A welder's own hand torch is held by its neck between two jaws; one is hinged and opens like a gate. Design the fixed one, which carries the other.

Datum: the axis of a 19 mm neck, the middle size. x points toward the carrier plate, y across the neck; mm.
- Necks from 16 to 22
- Carrier plate: flat at x = 26, with M5 screws at y = -4 and 14
- Hinged jaw: its face lies at x = -3, and its fork is 10 wide. It turns on a pin, 3 x 28, at (-8, -16).
- Clamping bolt: an eye 9 across and 6.5 thick, on a pin, 3 x 28, at (6.5, 16). It swings out sideways to open the jaws.
- A hand knob pulls the bolt with about 800 N
- The torch neck is warm, and spatter falls on the jaw
- 300 a year

Three neck sizes between two jaws call for a vee. This one is 90°, set so that a 19 mm neck lies on the datum; necks of 16 and 22 mm shift by only 2.1 mm. Its root is rounded to R3.5, which an end mill leaves by itself.

The jaw is milled from 6061, 28 thick like the pins are long, and 42 wide. A tongue 9.8 thick reaches past the neck into the fork, with a 5 mm radius round the hinge. Across its pin hole 800 N gives 800 / (7 × 9.8) = 12 MPa. An inner edge level with the top of that radius, at y = -11, lies just where a 22 mm neck ends: the clearance is nil, and a neck slightly over size, or paint on the tongue, lifts the neck off the flank beside it. So between the hinge's radius and the seat the edge runs at y = -11.5, which leaves 0.5 mm. Both its corners are rounded to R3.5, like the seat's root.

At the other end a slot 7 wide takes the bolt's eye. Round the root of the seat the body is waisted to 22 x 24 between x = 10 and 15. The eye reaches x = 11, so it turns in that gap.

Both pin holes are 2.98 mm, a press fit. The foot is a full 42 x 28 face, with M5 threads 7 deep.

The part in build123d (millimetres):

```python
"""Fixed jaw."""

import math
from build123d import *

PITCH = {2: 0.4, 2.5: 0.45, 3: 0.5, 4: 0.7, 5: 0.8, 6: 1, 8: 1.25, 12: 1.75}
CORE = {2: 1.6, 2.5: 2.05, 3: 2.5, 4: 3.3, 5: 4.2, 6: 5, 8: 6.8, 12: 10.2}
SEAT = 0.02  # a hole for a bearing or a pressed pin is this much under size
PLATE_T = 9
CASE_T = 22
CASE_Z = PLATE_T + 0.5
CASE_TOP = CASE_Z + CASE_T
POST_H = 17.5
ISOLATOR_FLANGE = 2
CLAMP_Z = CASE_TOP + POST_H + ISOLATOR_FLANGE
CLAMP_T = 17
CLAMP_LEFT = -21
LINK_T = 5
LINK_Y = 33
LINK_HOLES = (40.5, 58.5)
TORCH_AT = (-52, LINK_Y, 104)  # the datum's place in the head that carries this jaw
JAW_T = 28
JAW_H = 42
JAW_GAP = 3
JAW_BACK = 10
JAW_BASE = 15
JAW_NECK = 22
JAW_NECK_T = 24
VEE_R = 3.5
JAW_FOOT = CLAMP_LEFT - LINK_T - TORCH_AT[0]
HINGE_AT, BOLT_AT, FORK_W, PIN_D = (-8, -16), (6.5, 16), 10, 3
LINER_D = 19
BOLT_M = 6
X = Vector(1, 0, 0)
Z = Vector(0, 0, 1)
CUT = Mode.SUBTRACT
UNDER = (Align.CENTER, Align.CENTER, Align.MAX)


def block(x0, x1, y0, y1, z0, z1, mode=Mode.ADD):
    with Locations(((x0 + x1) / 2, (y0 + y1) / 2, (z0 + z1) / 2)):
        Box(abs(x1 - x0), abs(y1 - y0), abs(z1 - z0), mode=mode)


def mouths(points, out):
    return Locations(*[Plane(p, z_dir=out) for p in points])


def level(points, z):
    return [(x, y, z) for x, y in points]


def holes(points, out, d, depth, lead=0):
    """Holes that open toward out, with a chamfer of lead at the mouth."""
    with mouths(points, out):
        Cylinder(d / 2, depth, align=UNDER, mode=CUT)
        if lead:
            Cone(d / 2, d / 2 + lead, lead, align=UNDER, mode=CUT)


def tapped(points, out, m, depth):
    """Threads at the major diameter; the core hole runs on for three pitches."""
    holes(points, out, m, depth)
    holes(points, out, CORE[m], depth + 3 * PITCH[m])


VEE_APEX = LINER_D / 2 * math.sqrt(2)


def vee(*corners):
    """A jaw's seat; its root, the first corner, is round."""
    with BuildSketch(mode=Mode.PRIVATE) as seat:
        Polygon(*corners, align=None)
        fillet(seat.vertices().sort_by_distance((*corners[0], 0))[0], VEE_R)
    extrude(seat.sketch, amount=JAW_T / 2, both=True, mode=CUT)


JAW_SCREW_Y = [CLAMP_Z + CLAMP_T / 2 + y - TORCH_AT[2] for y in LINK_HOLES]
KNUCKLE = JAW_H / 2 + HINGE_AT[1]
BOLT_SLOT = BOLT_M + 1

half, top = JAW_T / 2, JAW_H / 2
with BuildPart() as jaw:
    block(JAW_GAP, JAW_FOOT, -top, top, -half, half)
    for side in (-1, 1):
        block(JAW_BACK, JAW_BASE, side * JAW_NECK / 2, side * top, -half, half, CUT)
        block(JAW_BACK, JAW_BASE, -top, top, side * JAW_NECK_T / 2, side * half, CUT)
    vee((VEE_APEX, 0), (0, VEE_APEX), (0, -VEE_APEX))
    with BuildSketch() as tongue:  # for the hinge; it runs into the seat's flank
        inner = HINGE_AT[1] + KNUCKLE - 0.5  # 0.5 clear of a 22 neck
        Polygon((HINGE_AT[0], -top), (JAW_BACK - 2, -top), (JAW_BACK - 2, JAW_BACK - 2 - VEE_APEX), (VEE_APEX + inner, inner), (HINGE_AT[0], inner), align=None)
        with Locations(HINGE_AT):
            Circle(KNUCKLE)
        fillet(tongue.vertices().filter_by_position(Axis.Y, inner - 0.01, inner + 0.01), VEE_R)  # at the hinge's radius and at the seat
    extrude(amount=FORK_W / 2 - 0.1, both=True)
    block(JAW_GAP, JAW_BACK, JAW_NECK / 2, top, -BOLT_SLOT / 2, BOLT_SLOT / 2, CUT)
    holes(level([HINGE_AT, BOLT_AT], half), Z, PIN_D - SEAT, JAW_T)
    tapped([(JAW_FOOT, y, 0) for y in JAW_SCREW_Y], X, 5, 7)

result = jaw.part
```
